- Holds a safety fence's post to a concrete floor.
- The post is a square steel tube of 50.8 mm with a 3 mm wall, about 2.1 m high. It stands on the middle of the foot, which is the datum.
- The floor takes M12 anchors, set through the foot after the fence has been lined up. Their washers are 24 mm across.
- The fence's panels start 108 mm or more above the floor, and some run over an anchor. One post stands 22 mm in front of the press, whose frame reaches down to 82 mm above the floor.
- Worst load: a person leans on the fence with 200 N at 1.5 m. Some posts carry panels in two directions, so the lean may come from any side.
- The hall is dry, but its floor is washed.
- 60 a year.

The foot is 130 mm long and 76 mm wide, with one anchor on each side, 46 mm from the middle along its length.

The lean makes 300 N m. Lengthwise it tips about its edge, 65 mm out, so the far anchor pulls with 300/0.111 = 2.7 kN. That bends the plate at the tube's face: 2,700 N x 20.6 mm / 511 mm³ = 109 N/mm². On the other side the floor pushes up at the edge with the same force, 39.6 mm from the tube, and bends the plate more: 2,700 N x 39.6 mm / 511 mm³ = 209 N/mm². Mild steel of 6.35 mm yields at 235 N/mm², so it bears it, with little to spare. Sideways it tips at 38 mm, and both anchors share 7.9 kN, which bends the plate by up to 159 N/mm². It bears that too.

At 46 mm, a washer still clears the tube by 8.6 mm, which leaves room for the weld. The holes are 14 mm, so the post can shift a little before the anchors are tightened. A panel that runs over an anchor comes off while that anchor is drilled and set. At the post by the press, a foot that pointed at the press would have one hole 20.6 mm from the tube in a gap of 22 mm, where no drill gets in. That foot must be welded on a quarter turn round, with its length along the press, so that both its holes are 47 mm from the press; the cell's model still has it pointing at the press. The 76 mm width leaves 12.6 mm beside the tube for a fillet weld. A laser cuts outline and holes together. The foot is welded to its post, and both are powder coated against the wet.

CAD program (CadQuery, mm):

```python
"""Post foot."""

import cadquery as cq

T6 = 6.35
ANCHOR_HOLE = 14

# Welded on with its length along y; at the post by the press a quarter turn round, along the press
result = (
    cq.Workplane("XY")
    .rect(76, 130)
    .extrude(T6)
    .edges("|Z")
    .fillet(8)
    .faces(">Z")
    .workplane(origin=(0, 0, T6))
    .pushPoints([(0, -46), (0, 46)])
    .hole(ANCHOR_HOLE)
)
```
